This part holds two backup cells down on a flat carrier plate in a moving robot arm.

- The cells are 17 mm round and 45 mm long. They lie side by side with their axes 18 mm apart, each sunk into a 10 mm wide window in the plate, and their tops are 15.4 mm above the plate.
- A foam pad, 30 x 18 mm and 3 mm thick, lies between part and cells, and should be squeezed by about 0.8 mm.
- Two M3 threads in the plate lie 58 mm apart, one on each side of the pair, on a line across the cells.
- The cells must not move sideways, whichever way up the arm is.
- A dealer must be able to change a cell with one hand tool.
- Each cell weighs 23 g.
- One per robot, 1,500 a year.

Both cells can be held by one strip bent to a hat, with a foot and a screw on each side. It is laser cut from 1.52 mm galvanised steel, 20 mm wide, and has four bends.

The pair is 18 + 17 = 35 mm wide. The hat is 35.6 mm wide inside, which leaves 0.3 mm on each side, so the flanks don't pinch the cells. The edges of the plate's windows locate them, as the foam presses each cell into its window; the flanks only stop a cell that is knocked outward. They could not locate the cells alone, because the 1 mm between the two would let one move 1.3 mm inward. Inside height is 17.6 mm. That leaves 2.2 mm over the cells for the 3 mm pad, and gives the 0.8 mm of squeeze. The feet can then sit flat on the plate, and the foam rather than the screws sets the force on the cells.

Four bends add up their errors, so the holes for the M3 screws are 3.8 mm wide. Two screws free both cells.

CAD program (CadQuery, mm):

```python
"""Cell clamp."""

import math
import cadquery as cq

SHEET = 1.52
CELL_D = 17
CELL_X = 9
CELL_NEST = 10  # width of the window that a cell lies in
CELL_Z = math.sqrt(CELL_D ** 2 - CELL_NEST ** 2) / 2
CELL_PAD, PAD_SQUEEZE = (30, 18, 3), 0.8
CLAMP_W = 20
CLAMP_SCREW_X = 29
CLAMP_HOLE = 3.8

# a hat over both cells and their foam pad
side = CELL_X + CELL_D / 2 + 0.3  # inner faces of the hat
top = CELL_Z + CELL_D / 2 + CELL_PAD[2] - PAD_SQUEEZE
end = CLAMP_SCREW_X + 5

clamp = (
    cq.Workplane("XZ")
    .polyline([
        (-end, 0), (-side, 0), (-side, top), (side, top), (side, 0), (end, 0),
        (end, SHEET), (side + SHEET, SHEET), (side + SHEET, top + SHEET),
        (-side - SHEET, top + SHEET), (-side - SHEET, SHEET), (-end, SHEET),
    ])
    .close()
    .extrude(CLAMP_W / 2, both=True)
)

# bends: inside radius SHEET, outside radius 2 * SHEET
for x, z, radius in [
    (side, 0, 2 * SHEET),
    (side + SHEET, SHEET, SHEET),
    (side, top, SHEET),
    (side + SHEET, top + SHEET, 2 * SHEET),
]:
    for sign in (-1, 1):
        corner = cq.selectors.NearestToPointSelector((sign * x, 0, z))
        clamp = clamp.edges("|Y").edges(corner).fillet(radius)

clamp = clamp.cut(
    cq.Workplane("XY")
    .pushPoints([(-CLAMP_SCREW_X, 0), (CLAMP_SCREW_X, 0)])
    .circle(CLAMP_HOLE / 2)
    .extrude(SHEET)
)

result = clamp
```
